This is the rear half of a toy robot's left upper arm, between shoulder and elbow. Coordinates are x outward and z up from the shoulder's centre, with depth rearward from the seam plane.

The shoulder is a dome of 20 mm radius. Inside it a 4.8 mm spigot along the depth is the pivot. A post faces the arm at depth 5.5, and a rubber ring of 1.5 mm cord between them must be squeezed to 1.2 mm. The dome's slot is 4.6 mm deep on this side and runs from 84° below horizontal to 35° above. The arm must stop on its ends after 70°.

The elbow's axis lies along x, in the seam plane, at z = −42.5, with its middle at x = 7.5. It has 5 mm trunnions reaching 11.2 mm each way, and flat cheeks at 8 mm that carry the same kind of ring. A collar of 12.5 mm radius, its top about 6 mm below the axis, must stop against this half when the elbow is straight.

The front half has 4.8 mm spigots with pilot holes at (13.5, −24) and (4.5, −28). They reach 1.2 mm past the seam and take 2.3 × 8 mm tapping screws with 4.4 mm heads. 60,000 a year.

The arm is a hollow shell that ends in a part-disc inside the shoulder. ABS, injection moulded and drawn rearward, gives it 1.8 mm walls.

The disc is 4.3 mm deep, so the ring in front of the post is squeezed to 1.2 mm. Its hole is 5.15 mm at the seam and turns on the spigot. The neck leaves between 84° and 35° below horizontal. That is 49° of a 119° slot, so 70° of lift remains before it stops. Round the dome the shell is cut back to a radius of 20.5 mm, which clears it by 0.5 mm.

At the elbow the trunnions lie in half-round seats of 5.2 mm. Pads inside the shell stand 9.2 mm from the elbow's middle and squeeze the rings on its cheeks to 1.2 mm.

The lower edge slopes from 5.55 to 6.2 mm below the elbow's axis and meets the collar when the arm is straight. Sockets and wells take two screws from behind, out of sight.

The part in CadQuery (millimetres):

```python
"""Left rear upper arm."""

import math
import cadquery as cq

WALL = 1.8
FLANK_DRAFT, END_DRAFT = 0.035, 0.02  # slopes of the shells' flanks and ends
ELBOW_X, ELBOW_Z = 7.5, -42.5  # from the shoulder's centre
ROUND = 0.59
FULLNESS = 0.64
DOME_R = 20
UPPER_ARM = [(-50, -4, 19.5, 12, ROUND), (-42.5, -5.4, 20.6, 12.6, 0.53), (-36, -5.5, 21.2, 12.8, 0.53), (-31.5, -4.8, 21.5, 12.8, 0.53), (-27, -0.6, 21.8, 12.4, 0.53),
             (-20, 1.5, 22.2, 11.5, 0.53), (-13, 8, 22.4, 9, ROUND), (-9, 14, 22, 5, ROUND)]
CLEAR_D, WELL_D = 2.5, 5.2
WELL_POST_D = 7.9
SPIGOT_D, SPIGOT_L, SEAT = 4.8, 1.2, 1.8
PLAY = 0.2
SQUEEZED = 1.2
ELBOW_MOUTH = ((0, -5.55), (12.7, -6.2))  # the end of the upper arm's half, which stops the elbow's collar
NECK = (-84, -35)
NECK_Y = 4.3
DISC_R = 17
UPPER_ARM_SCREWS = [(13.5, -24), (4.5, -28)]
TRUNNION_D = 5
TRUNNION_END = 11.2
ELBOW_FACE = 8


def flowing(rows, step=0.2):
    """Close rows on curves that pass through the given ones and never overshoot them."""
    rates = [[(v - u) / (b[0] - a[0]) for u, v in zip(a, b)] for a, b in zip(rows, rows[1:])]
    inner = [[2 * p * q / (p + q) if p * q > 0 else 0 for p, q in zip(a, b)] for a, b in zip(rates, rates[1:])]
    slopes, out = [rates[0], *inner, rates[-1]], []
    for a, b, p, q in zip(rows, rows[1:], slopes, slopes[1:]):
        h = b[0] - a[0]
        count = max(round(h / step), 2)
        for t in (i / count for i in range(count)):
            out.append([(1 + 2 * t) * (1 - t) ** 2 * u + t * (1 - t) ** 2 * h * m + t * t * (3 - 2 * t) * v + t * t * (t - 1) * h * n for u, v, m, n in zip(a, b, p, q)])
    return out + [list(rows[-1])]


def hollowed(rows, wall):
    """The rows of the room inside: it stops short of the closed upper end and runs past the open lower one."""
    out = []
    for k, row in enumerate(rows):
        if row[0] > rows[-1][0] - wall:
            continue
        near = [(r, math.sqrt(wall ** 2 - (r[0] - row[0]) ** 2)) for r in rows[max(k - 20, 0):k + 21] if abs(r[0] - row[0]) < wall]
        low, high, top = max(r[1] + w for r, w in near), min(r[2] - w for r, w in near), min(r[3] - w for r, w in near)
        if high - low > 2 and top > 1:
            out.append([row[0], low, high, top, row[4]])
    a, b = out[:2]
    return [[u + (u - v) * 0.6 / abs(a[0] - b[0]) for u, v in zip(a, b)]] + out


def spaced(rows, pitch):
    """Rows at even distances along the surface."""
    run = [0]
    for a, b in zip(rows, rows[1:]):
        run.append(run[-1] + math.hypot(b[0] - a[0], max(abs(b[i] - a[i]) for i in (1, 2, 3))))
    count, out = max(round(run[-1] / pitch), 5), []
    for s in (run[-1] * i / count for i in range(count + 1)):
        k = min(sum(r <= s for r in run), len(rows) - 1)
        t = (s - run[k - 1]) / (run[k] - run[k - 1])
        out.append([u + (v - u) * t for u, v in zip(rows[k - 1], rows[k])])
    return out


def arch(row, tilt, lean, foot):
    """The curve of one half section; its flanks lean in for draft and start at the height foot."""
    station, low, high, top, corner = row
    mid, half = (low + high) / 2, (high - low) / 2
    corners = [(low, top * (1 - corner)), (low + half * corner, top), (high - half * corner, top), (high, top * (1 - corner))]
    between = [(low, foot), *(((a[0] + b[0]) / 2, (a[1] + b[1]) / 2) for a, b in zip(corners, corners[1:])), (high, foot)]
    poles = [(m[0] + (c[0] - m[0]) * FULLNESS, m[1] + (c[1] - m[1]) * FULLNESS) for k, c in enumerate(corners) for m in between[k:k + 2]]
    poles = [(mid + (u - mid) * (1 - min(lean / half, 0.4 / top) * h), h) for u, h in (between[0], *poles, between[-1])]
    p = [cq.Vector(u, h, station + tilt * h) for u, h in poles]
    # the curve passes midway between the inner pairs of poles
    points = [p[0], *((p[k] + p[k + 1]) * 0.5 for k in (2, 4, 6)), p[9]]
    tangents = [(p[1] - p[0]) * 3, *((p[k + 1] - p[k]) * 1.5 for k in (2, 4, 6)), (p[9] - p[8]) * 3]
    return cq.Edge.makeSpline(points, tangents=tangents, parameters=[0, 1, 2, 3, 4], scale=False), p[0], p[9]


def sculpted(rows, wall=0.0, pitch=3, foot=0.4):
    """A smooth half body through rows, drafted from the seam and reaching a little past it. With wall: the room inside."""
    fine = flowing(rows)
    rows = spaced(hollowed(fine, wall) if wall else fine, pitch)
    first, last, wires = rows[0][0], rows[-1][0], []
    for k, row in enumerate(rows):
        a, b = rows[max(k - 1, 0)], rows[min(k + 1, len(rows) - 1)]
        steep = min(math.hypot(1, max(abs(b[1] - a[1]), abs(b[2] - a[2])) / (b[0] - a[0])), 3)
        tilt = -END_DRAFT * (row[0] - first) / (last - first)
        curve, start, end = arch(row, tilt, FLANK_DRAFT * steep, -foot - wall / 4)
        wires.append(cq.Wire.assembleEdges([curve, cq.Edge.makeLine(end, start)]))
    return cq.Solid.makeLoft(wires)


def grown(points, by):
    """A polygon with every side moved outward."""
    turn = math.copysign(1, sum(a[0] * b[1] - b[0] * a[1] for a, b in zip(points, [*points[1:], points[0]])))
    out = []
    for a, b, c in zip([points[-1], *points], points, [*points[1:], points[0]]):
        m, n = (cq.Vector(q[1] - p[1], p[0] - q[0], 0).normalized() * turn for p, q in ((a, b), (b, c)))
        shift = (m + n) * (by / (1 + m.dot(n)))
        out.append((b[0] + shift.x, b[1] + shift.y))
    return out


def prism(start, end, points, draft):
    """An outline of (x, z) drawn along y from start to end; it widens on its way."""
    far = grown(points, abs(end - start) * math.tan(math.radians(draft)))
    wires = [cq.Wire.makePolygon([cq.Vector(x, y, z) for x, z in outline], close=True) for y, outline in ((start, points), (end, far))]
    return cq.Solid.makeLoft(wires, True)


def oblong(u0, u1, v0, v1):
    return [(u0, v0), (u1, v0), (u1, v1), (u0, v1)]


def polar(centre, r, angle):
    return centre[0] + r * math.cos(math.radians(angle)), centre[1] + r * math.sin(math.radians(angle))


def sector(centre, r, start, end, steps=6):
    """An outline from the centre round an arc."""
    return [centre, *(polar(centre, r, start + (end - start) * k / steps) for k in range(steps + 1))]


def pin(start, end, at, d, draft):
    """A round bar along y, d across at start; with draft it widens on its way."""
    length = abs(end - start)
    far = d / 2 + length * math.tan(math.radians(draft))
    return cq.Solid.makeCone(d / 2, far, length, cq.Vector(at[0], start, at[1]), cq.Vector(0, math.copysign(1, end - start), 0))


def upper_arm_skin(wall=0.0):
    """The arm, and the tongue by which it hangs in the shoulder."""
    body = sculpted(UPPER_ARM, wall).cut(pin(-2, 20, (0, 0), 2 * (DOME_R + 0.5 + wall), 1.5))
    start, end = NECK_Y - wall, -(0.3 + wall / 4)
    reach = 24 + 1.5 * wall
    neck = [polar((0, 0), r, a) for r, a in ((3, NECK[0]), (reach, NECK[0]), (reach, sum(NECK) / 2), (reach, NECK[1]), (6, NECK[1]))]
    tongue = [prism(start, end, grown(neck, -0.15 - wall), 1)]
    if not wall:
        disc = pin(start, end, (0, 0), 2 * DISC_R, 1).intersect(prism(5, -1, sector((-6, 0), 40, -76, 25, 3), 1))
        tongue += [disc, pin(start, end, (0, 0), 15, 1)]
    return body.fuse(*tongue)


def make_left_rear_upper_arm():
    posts = [pin(-2, 45, p, WELL_POST_D, 0.55) for p in UPPER_ARM_SCREWS]
    pads = [prism(-2, 20, oblong(*sorted((ELBOW_X + s * (ELBOW_FACE + SQUEEZED), ELBOW_X + s * 20)), ELBOW_Z - 9, ELBOW_Z + 5), 0.55) for s in (-1, 1)]
    # the room inside the shell, less the posts and pads that stand in it
    room = upper_arm_skin(WALL).cut(*posts, *pads)

    (y0, z0), (y1, z1) = ELBOW_MOUTH
    past_seam = cq.Workplane("XZ").rect(600, 600).extrude(300)
    past_mouth = cq.Workplane(cq.Plane((0, y0, ELBOW_Z + z0), (1, 0, 0), (0, z1 - z0, y0 - y1))).rect(400, 400).extrude(200)
    trunnion = (
        cq.Workplane("YZ", origin=(ELBOW_X, 0, ELBOW_Z))
        .circle((TRUNNION_D + PLAY) / 2)
        .extrude(TRUNNION_END + PLAY, both=True)
    )
    part = (
        cq.Workplane(obj=upper_arm_skin())
        .cut(cq.Workplane(obj=room))
        .cut(past_seam)
        .cut(past_mouth)
        .cut(prism(NECK_Y - WALL, -1, [polar((0, 0), r, a) for r, a in ((6, -25), (15, -25), (15, 0), (15, 25), (6, 35))], 1))
        .cut(pin(-1, 6, (0, 0), SPIGOT_D + 0.35, -0.55))
        .cut(trunnion)
    )

    # spigot sockets, screw wells and clearance holes
    for p in UPPER_ARM_SCREWS:
        part = part.cut(pin(SPIGOT_L, -1, p, SPIGOT_D + 0.15, 0.55)).cut(pin(SPIGOT_L + SEAT, 50, p, WELL_D, 0.55))
    clearance = (
        cq.Workplane("XZ", origin=(0, SPIGOT_L - 0.5, 0))
        .pushPoints(UPPER_ARM_SCREWS)
        .circle(CLEAR_D / 2)
        .extrude(-(SEAT + 1))
    )
    return part.cut(clearance)


result = make_left_rear_upper_arm()
```
